Behind the barrel of an electric cylinder, one piece must hold the ball screw's two tapered bearings (90 mm outside, stack from 23 to 73.5 mm behind the barrel's end) against 60 kN either way. The barrel has a 125 mm bore with a 120 x 2.5 O-ring, and four M16 tie rods on a 110 mm square enter 26 mm; a retainer of 122 mm with twelve M8 screws on a 106 mm circle closes the bearings, and 90 mm behind the barrel a housing is fixed by four M8 screws on a 114 mm square. A 5 mm dowel clocks each of these two neighbours, 38.5 mm across and 58 mm towards the back from the axis at the barrel, 58 and 40 mm at the housing. Three M4 screws, 30 mm behind the barrel's end, hold the clips of the switch plugs on the back, at -27.5, -3.5 and 40.5 mm across. The 50 mm screw passes a 50 x 65 x 8 seal and a 54 x 72 x 6 buffer. On overrun the nut stops 10 mm ahead of the barrel's end, its 10 mm high screw heads leading on a 93 mm circle. Bearings need grease and the barrel a filtered M10x1 air way; 200 a year, IP54.

A push ends on the retainer, so its twelve screws are tightened to about 21 kN each, in threads only 4 mm from the bearings' bore. C45 carries that, and it expands with the bearing cups, so fit and preload hold as it warms.

Square bar is turned in a four-jaw chuck, then milled to 134 mm square about its bore and drilled. The cups rest on a 72 mm shoulder at 23 mm, and the retainer's seat is 14 mm deep. Tie rod threads are 28 mm deep, so the rods never bottom.

The front spigot is 124.92 mm across and 8 mm long. Inside it, a 75 mm boss carries the buffer and stops the nut. A ring recess round the boss, 3 mm deeper than the barrel's end, clears the screw heads when the buffer is squeezed flat. A 5 mm way joins that recess to the breather, and a 3 mm way feeds grease between the bearings.

The model, in CadQuery:

```python
"""Bearing housing."""

import cadquery as cq
from math import cos, hypot, radians, sin, tan

FINE_EDGE = 0.3
EDGE = 0.5
LEAD_IN = 1
SPIGOT_FIT = 0.08
PITCH = {3: 0.5, 4: 0.7, 5: 0.8, 6: 1, 8: 1.25, 10: 1.5, 12: 1.75, 16: 2}
TAP_DRILL = {3: 2.5, 4: 3.3, 5: 4.2, 6: 5, 8: 6.8, 10: 8.5, 12: 10.2, 16: 14}
DRILL_POINT = 140
DOWEL_D = 5
DOWEL_DEPTH = 5
BODY_W, CORNER = 134, 3
SPIGOT_H = 8
ORING_ROOT = 121
ORING_GROOVE = 3.4
ORING_Z = 4
BORE = 125
BARREL_DOWEL = (38.5, 58)
TIE_D, TIE_SQUARE = 16, 110
NIPPLE = 6
GREASE_WAY = 3
HOUSING_L = 90
STOP_D = 75
STOP_H = 10
REAR_BUMPER_D = 72
REAR_BUMPER_SEAT = 2
SPIGOT_BORE, HEAD_ROOM = 112, 3  # a ring recess clears the nut screws' heads when that bumper is squeezed flat
SEAL_D, SEAL_H, SEAL_Z, SCREW_HOLE = 65, 8, 10, 53
THRUST_D = 90
THRUST_T = 25.25
SHOULDER_D = 72
SHOULDER_Z = 23
RETAINER_D = 122
RETAINER_SEAT = 14
RETAINER_CIRCLE, RETAINER_SCREW, RETAINER_SCREWS = 106, 8, 12  # they clamp 250 kN, four times the peak thrust
BREATHER, BREATHER_PITCH, BREATHER_Z, AIR_WAY, AIR_WAY_Y = 10, 1, 12, 5, 48
HOUSING_DOWEL = (58, 40)
M8_XS = (-14, -38, 30)
CLIP_REACH = 10.5
CLIP_Z = 30
BELL_SQUARE = 114
BELL_SCREW = 8
COVER_SCREW = 4
THRUST_Z = SHOULDER_Z + THRUST_T  # middle of the bearing pair, in its housing


def corners(x, y):
    return [(x / 2, y / 2), (-x / 2, y / 2), (-x / 2, -y / 2), (x / 2, -y / 2)]


def on_circle(d, angles):
    return [(d / 2 * cos(radians(a)), d / 2 * sin(radians(a))) for a in angles]


def around(count, start=0):
    return [start + 360 * k / count for k in range(count)]


TIE_HOLES = corners(TIE_SQUARE, TIE_SQUARE)
BELL_HOLES = corners(BELL_SQUARE, BELL_SQUARE)
RETAINER_HOLES = on_circle(RETAINER_CIRCLE, around(RETAINER_SCREWS, 180 / RETAINER_SCREWS))
CLIP_SCREW_XS = [x + CLIP_REACH for x in M8_XS]
TIE_TAP = 28
BELL_TAP = 15
RETAINER_TAP = 19
COVER_TAP = 12
FITTING_TAP = 8


def broken(points):
    """The corners (diameter, z) of a turned outline; a third number chamfers that corner."""
    out = []
    for k, (d, z, *size) in enumerate(points):
        for other in (points[k - 1], points[(k + 1) % len(points)]) if size else ():
            share = size[0] / hypot((other[0] - d) / 2, other[1] - z)
            out.append((d + (other[0] - d) * share, z + (other[1] - z) * share))
        if not size:
            out.append((d, z))
    return out


def turned(*points):
    """The solid turned about Z from corners (diameter, z)."""
    outline = [(d / 2, z) for d, z in broken(points)]
    return cq.Workplane("XZ").polyline(outline).close().revolve(360, (0, 0, 0), (0, 1, 0))


def ring(bore, outside, z0, z1):
    """A plain ring."""
    return turned((bore, z0), (outside, z0), (outside, z1), (bore, z1))


def top(z):
    return cq.Plane(origin=(0, 0, z), xDir=(1, 0, 0), normal=(0, 0, 1))


def under(z):
    """A face that looks down, with x and y as seen from above but for the sign of y."""
    return cq.Plane(origin=(0, 0, z), xDir=(1, 0, 0), normal=(0, 0, -1))


def back_face(z):
    """The face that looks along +Y; its y runs along Z."""
    return cq.Plane(origin=(0, back, z), xDir=(-1, 0, 0), normal=(0, 1, 0))


def point_of(d, angle=DRILL_POINT):
    """Height of a drill's point."""
    return d / 2 / tan(radians(angle / 2))


def drill_depth(size, depth):
    """A blind tapped hole is drilled three pitches deeper than its thread."""
    return depth + 3 * PITCH[size]


def holes(face, places, *points):
    """The tools that cut a hole of that half section into the face at each place."""
    tool = turned(*points).val()
    return cq.Workplane(face).pushPoints(places).eachpoint(lambda loc: tool.moved(loc), True)


def plain_holes(face, places, d, depth):
    return holes(face, places, (0, 0), (d, 0), (d, -depth), (0, -depth))


def drilled_holes(face, places, d, depth):
    return holes(face, places, (0, 0), (d, 0), (d, -depth), (0, -depth - point_of(d)))


def tapped_holes(face, places, size, depth):
    core, deep = TAP_DRILL[size], drill_depth(size, depth)
    return holes(face, places, (0, 0), (size, 0), (size, -depth), (core, -depth), (core, -deep), (0, -deep - point_of(core)))


def dowel_hole(face, place):
    return drilled_holes(face, [place], DOWEL_D, DOWEL_DEPTH + 1)


def flipped(place):
    return place[0], -place[1]


HERE = [(0, 0)]
HOUSING_SPIGOT = [(STOP_D, -STOP_H, FINE_EDGE), (STOP_D, -SPIGOT_H), (BORE - SPIGOT_FIT, -SPIGOT_H, LEAD_IN), (BORE - SPIGOT_FIT, 0)]
HOUSING_INSIDE = [
    (REAR_BUMPER_D, -STOP_H, FINE_EDGE), (REAR_BUMPER_D, REAR_BUMPER_SEAT - STOP_H), (SCREW_HOLE, REAR_BUMPER_SEAT - STOP_H),
    (SCREW_HOLE, SEAL_Z), (SEAL_D, SEAL_Z), (SEAL_D, SEAL_Z + SEAL_H + 1, LEAD_IN), (SHOULDER_D, SEAL_Z + SEAL_H + 1), (SHOULDER_D, SHOULDER_Z),
    (THRUST_D, SHOULDER_Z), (THRUST_D, HOUSING_L - RETAINER_SEAT, LEAD_IN), (RETAINER_D, HOUSING_L - RETAINER_SEAT), (RETAINER_D, HOUSING_L, EDGE)]

back = BODY_W / 2
part = (
    cq.Workplane("XY")
    .box(BODY_W, BODY_W, HOUSING_L, centered=(True, True, False))
    .edges("|Z").chamfer(CORNER)
    .union(turned((0, -STOP_H), *HOUSING_SPIGOT, (0, 0)))
    .cut(ring(STOP_D, SPIGOT_BORE, -SPIGOT_H, HEAD_ROOM))
    .cut(turned((0, -STOP_H - 1), (BORE, -STOP_H - 1), (BORE, -STOP_H), *HOUSING_INSIDE, (BODY_W, HOUSING_L), (BODY_W, HOUSING_L + 1), (0, HOUSING_L + 1)))
    .cut(ring(ORING_ROOT, BORE, -ORING_Z - ORING_GROOVE / 2, -ORING_Z + ORING_GROOVE / 2))
    .cut(tapped_holes(under(0), TIE_HOLES, TIE_D, TIE_TAP))
    .cut(tapped_holes(top(HOUSING_L), BELL_HOLES, BELL_SCREW, BELL_TAP))
    .cut(tapped_holes(top(HOUSING_L - RETAINER_SEAT), RETAINER_HOLES, RETAINER_SCREW, RETAINER_TAP))
    .cut(dowel_hole(under(0), flipped(BARREL_DOWEL)))
    .cut(dowel_hole(top(HOUSING_L), HOUSING_DOWEL))
    .cut(tapped_holes(back_face(CLIP_Z), [(-x, 0) for x in CLIP_SCREW_XS], COVER_SCREW, COVER_TAP))
    # grease way to the thrust bearings
    .cut(tapped_holes(back_face(THRUST_Z), HERE, NIPPLE, FITTING_TAP))
    .cut(plain_holes(back_face(THRUST_Z), HERE, GREASE_WAY, back - SHOULDER_D / 2))
    # air way from the barrel to the breather
    .cut(plain_holes(back_face(BREATHER_Z), HERE, BREATHER, FITTING_TAP))
    .cut(drilled_holes(back_face(BREATHER_Z), HERE, BREATHER - BREATHER_PITCH, back - AIR_WAY_Y + AIR_WAY / 2 + 1))
    .cut(plain_holes(under(0), [(0, -AIR_WAY_Y)], AIR_WAY, BREATHER_Z))
)

result = part
```
